- Closes the pocket in a robot's upper arm in which a signal socket is wired. It gets knocked in use, and must keep out water (IP67).
- Datum: the centre of the pocket's mouth, which is 68 mm wide, 104 mm high and has 14 mm corner radii.
- The mouth lies in a flat machined face, which can be made as wide as the cover needs.
- A rubber frame, 5 mm wide and 2 mm thick, lies round the mouth in a rebate 5.2 mm wide and 1.6 mm deep.
- One 10 mm cable enters through the cover, by an M16 × 1.5 gland.
- 200 a year; removed whenever the socket is rewired.

A flat plate is enough, since the seal's rebate is in the housing. I take S235 steel 4.76 mm thick: it stands knocks, and gives the gland about three full threads, so no nut is needed inside. It is laser-cut, tapped, tumbled and painted.

The outline follows the mouth at 20 mm distance, 108 by 144 mm with 34 mm corners. That leaves room for the screws outside the seal: holes of 5.5 mm, with 4 mm of metal contact between each hole and the rebate. Water that passes a screw is then still outside the rubber.

Six M5 screws stand at ±46 by ±35 mm and at ±64 mm on the centre line, none more than 70 mm from the next, so the plate stays down on the metal. The gland sits in the middle, where its spanner clears every screw head.

The model, in CadQuery:

```python
"""Socket cover. The centre of the pocket's mouth is at x = 204, y = -10, z = PLATE; Z points into the pocket, so the outer face lies at z = 0."""

import cadquery as cq

CLEARANCE = {3: 3.4, 4: 4.5, 5: 5.5, 6: 6.6, 8: 9, 10: 11, 12: 13.5, 16: 17.5, 20: 22}
PLATE = 4.76


def grid(xs, ys):
    return [(x, y) for x in xs for y in ys]


SOCKET_COVER = (68 + 2 * 20, 104 + 2 * 20, 14 + 20)  # width, height, corner radius
SOCKET_COVER_SCREWS = grid((158, 250), (25, -45)) + grid([204], (54, -74))
SOCKET_PORT = (204, -10)

width, height, r = SOCKET_COVER
cover = (
    cq.Workplane("XY")
    .center(*SOCKET_PORT)
    .rect(width, height)
    .extrude(PLATE)
    .edges("|Z")
    .fillet(r)
)
screw_holes = cq.Workplane("XY").pushPoints(SOCKET_COVER_SCREWS).circle(CLEARANCE[5] / 2).extrude(PLATE)
port = cq.Workplane("XY").pushPoints([SOCKET_PORT]).circle(16 / 2).extrude(PLATE)

result = cover.cut(screw_holes).cut(port)
```
